Between a motor's reduction and the brush roller of a floor robot, this gear passes the drive on. It turns on a fixed steel pin, 2 mm in diameter. It meshes with the roller's 26-tooth gear at 20.7 mm and a driving pinion of 11 teeth at 16.2 mm, both module 0.6, 20°, shifted +0.4. With the underside of the roller's gear as height 0, that gear's face runs to 3 mm. Thrust faces 4.8 mm in diameter stand at -2.1 and 3.1 mm; round the upper one, the box's lid lies at 3.6 mm. On the pinion's axis a wheel 26.5 mm in diameter turns between -3.4 and -0.4 mm. Each mesh carries up to 8 N in steady running and 13 N at the limit, where the motor is cut off; speed is about 540 rpm, greased, in a closed box. One per robot, 50,000 a year.

The two centre distances fix the size: 0.3 × (26 + z) = 20.7 gives 43 teeth, and 0.3 × (11 + 43) = 16.2 agrees. Both mates are shifted +0.4, so this gear takes -0.4. Acetal suits it, with low friction on steel and good accuracy from a mould. The negative shift and the backlash leave each tooth 1.01 mm thick at the root, the rounding of its corners not counted, and a load at the tip acts 1.26 mm above it, so the form factor is 1.01² / (6 × 1.26 × 0.6) = 0.22. Over a 3 mm face, 13 N then gives about 33 MPa at the root, half of the 65 MPa or so at which acetal yields, so the teeth stand the limit, which lasts only until the motor is cut off. In steady running they see 33 × 8 / 13 = 20 MPa, against the 25 MPa or so that acetal bears when it is bent both ways ten million times. That leaves little to spare, so a life run of the gearbox must confirm it. An idler's teeth bend both ways in every turn, which would start cracks in sharp root corners, so these corners have a radius of 0.15 mm. The mates' tips stop 0.15 mm short of the root and so clear the rounding. A 3 mm bore would let a gear 26.5 mm across wobble, so a hub runs 2 mm further down and makes the bore 5 mm long. The hub is 4.8 mm in diameter and passes the rim of the wheel beside it with 0.5 mm to spare. Even if both tooth loads added up, the bore would see 26 / (2 × 5) = 2.6 MPa. Both sides are recessed to a 1.6 mm web, about as thick as the rim, so the rim cools evenly and the teeth stay round. The middle, 10 mm across and 3 mm thick, sets last, so the gates belong on its upper face, to feed it while it shrinks. They must lie outside the 4.8 mm thrust face, which is only 0.1 mm away; there the lid leaves 0.6 mm for their stubs.

The model, in CadQuery:

```python
"""Idler gear."""

import math
import cadquery as cq

MODULE = 0.6
WHEEL_Z = 43
SHIFT = 0.4
BACKLASH = 0.06
ROOT_R = 0.15  # rounds the teeth's root corners, where cracks would start
GEAR_FACE = 3
GEAR_PIN = 2
IDLER_HUB = 2


def polar(r, angle):
    return r * math.cos(math.radians(angle)), r * math.sin(math.radians(angle))


def teeth(module, count, shift):
    """Outline of a 20 degree involute spur gear, with a tooth on +x."""
    angle, pitch = math.radians(20), module * count / 2
    base, tip, root = pitch * math.cos(angle), pitch + module * (1 + shift), pitch - module * (1.25 - shift)
    involute = lambda a: math.tan(a) - a
    thickness = module * (math.pi / 2 + 2 * shift * math.tan(angle)) - BACKLASH
    half = lambda r: math.degrees(thickness / 2 / pitch + involute(angle) - involute(math.acos(min(base / r, 1))))
    middle, step = (max(base, root) + tip) / 2, 360 / count
    foot, bend, near = root + ROOT_R, math.degrees(ROOT_R / root), 1 - math.sqrt(0.5)  # the flanks end at the foot, where the rounding begins
    outline = cq.Workplane("XY").moveTo(*polar(root, half(foot) + bend - step))
    for at in (k * step for k in range(count)):
        outline = (
            outline.lineTo(*polar(root, at - half(foot) - bend))
            .threePointArc(polar(root + near * ROOT_R, at - half(foot) - near * bend), polar(foot, at - half(foot)))
            .threePointArc(polar(middle, at - half(middle)), polar(tip, at - half(tip)))
            .lineTo(*polar(tip, at + half(tip)))
            .threePointArc(polar(middle, at + half(middle)), polar(foot, at + half(foot)))
            .threePointArc(polar(root + near * ROOT_R, at + half(foot) + near * bend), polar(root, at + half(foot) + bend))
        )
    return outline.close()


def gear_wheel(module, count, face=GEAR_FACE):
    """Rim, web and hub."""
    wheel = teeth(module, count, -SHIFT).extrude(face)
    for z in (-1, face - 0.7):
        recess = cq.Workplane("XY", origin=(0, 0, z)).circle(module * (count / 2 - 4.4)).circle(5).extrude(1.7)
        wheel = wheel.cut(recess)
    return wheel


hub = cq.Workplane("XY").circle(4.8 / 2).extrude(-IDLER_HUB)
bore = cq.Workplane("XY", origin=(0, 0, -3)).circle((GEAR_PIN + 0.1) / 2).extrude(8)

result = gear_wheel(MODULE, WHEEL_Z).union(hub).cut(bore)
```
